A lathe tool holder has two coolant ports and uses one. Setters swap the nozzle and this closure by hand, at the machine and without a tool.
1. Port, measured down from the holder's front face: M8 x 1 thread to 12.5 mm, 7 mm bore to 14, then a short conical lead-in and a 6 mm bore to 20.
2. It must hold 20 bar when put in the live port.
3. A nose up to 60 mm across spins beside it, 43 mm from axis to port, and stands 17.8 mm above the front face. Stay below that height. Toward the outside there is 6.6 mm from the port's centre.
4. Wet with coolant, and among chips.
5. 1,000 a year.

If the thread or the collar had to seal, the plug would need a spanner. So it seals with an O-ring on its stem, in the 6 mm bore. At 20 bar the push is only 2 x 28.3 = 57 N, and finger torque holds it.

It is turned from free-cutting steel, 11SMnPb30, and blackened. The stem is 5.9 mm across and reaches 19.5 mm down. Its groove has a 4.5 mm root, so a 1 mm cord is squeezed by a quarter. The M8 x 1 thread runs to 11 mm, with a neck under the collar so that the collar seats flat.

The collar is 13 mm across and 9 high for the fingers, with an 8.5 mm pin above it to 15.5 mm. All of it stays below the top of the nose and at least 6.5 mm clear of its side.

A smooth collar would be too slippery for wet fingers. Pinched with 40 N at a friction of about 0.1, it takes 40 x 0.1 x 13 = 52 Nmm, a quarter of the 208 Nmm that dry fingers at 0.4 can tighten it with, so it may not come undone by hand. So the collar has a straight knurl of 0.8 mm pitch, 0.35 deep and no more than 13 mm across its crests. Skin pressed into the grooves pushes on flanks at 45 degrees, which even at 0.1 hold (1 + 0.1) / (1 - 0.1) = 1.2 times the force on them. With only half of the pinch on the flanks, that is 20 x 1.2 x 13 = 312 Nmm, half as much again as the 208. But dry fingers hold the knurl better too, (1 + 0.4) / (1 - 0.4) = 2.3 times the force on the flanks, and could tighten the plug with 20 x 2.3 x 13 = 600 Nmm, which wet ones may not undo. So setters must turn it only lightly home, to 208 Nmm at most. It needn't be tighter, since the O-ring does the sealing. The collar's 0.5 mm chamfers are deeper than the grooves, so the knurl doesn't reach the face that seats.

The model, in build123d:

```python
"""Coolant plug."""

from build123d import *

BREAK = 0.3
PORT_THREAD = 8
PORT_BORE = 6
COLLAR_D, COLLAR_H, PIN_D, PLUG_H = 13, 9, 8.5, 15.5
KNURL_TEETH, KNURL_W = 51, 0.5  # a pitch of 0.8; each groove is the corner of a square, 0.35 deep
PLUG_THREAD_L, PLUG_L, PLUG_GROOVE_D, PLUG_GROOVE_Z, PLUG_GROOVE_W = 11, 19.5, 4.5, -18, 1.5
STEM_D, PLUG_NECK_D = PORT_BORE - 0.1, 6.5
PLUG_STEM = [(STEM_D - 2 * BREAK, -PLUG_L), (STEM_D, 0.5 - PLUG_L), (STEM_D, -PLUG_THREAD_L),
             (PORT_THREAD, 1 - PLUG_THREAD_L), (PORT_THREAD, 0), (COLLAR_D - 1, 0), (COLLAR_D, 0.5)]
PLUG_HEAD = [(PIN_D - 1, PLUG_H), (PIN_D, PLUG_H - 0.5), (PIN_D, COLLAR_H), (COLLAR_D - 1, COLLAR_H),
             (COLLAR_D, COLLAR_H - 0.5)]


def turned(section, mode=Mode.ADD):
    """Revolves a section of (diameter, z) corners."""
    with BuildSketch(Plane.XZ) as sketch:
        Polygon(*[(d / 2, z) for d, z in section], align=None)
    revolve(sketch.sketch, Axis.Z, mode=mode)


def groove(root, rim, z, width):
    turned([(root, z), (rim, z), (rim, z + width), (root, z + width)], Mode.SUBTRACT)


with BuildPart() as plug:
    turned([(0, PLUG_H), *PLUG_HEAD, *PLUG_STEM[::-1], (0, -PLUG_L)])
    groove(PLUG_NECK_D, PORT_THREAD, -PLUG_GROOVE_W, PLUG_GROOVE_W)
    groove(PLUG_GROOVE_D, STEM_D, PLUG_GROOVE_Z, PLUG_GROOVE_W)
    with BuildSketch():  # straight knurl, for wet fingers
        with PolarLocations(COLLAR_D / 2, KNURL_TEETH, 180 / KNURL_TEETH):
            Rectangle(KNURL_W, KNURL_W, rotation=45)
    extrude(amount=COLLAR_H, mode=Mode.SUBTRACT)

result = plug.part
```
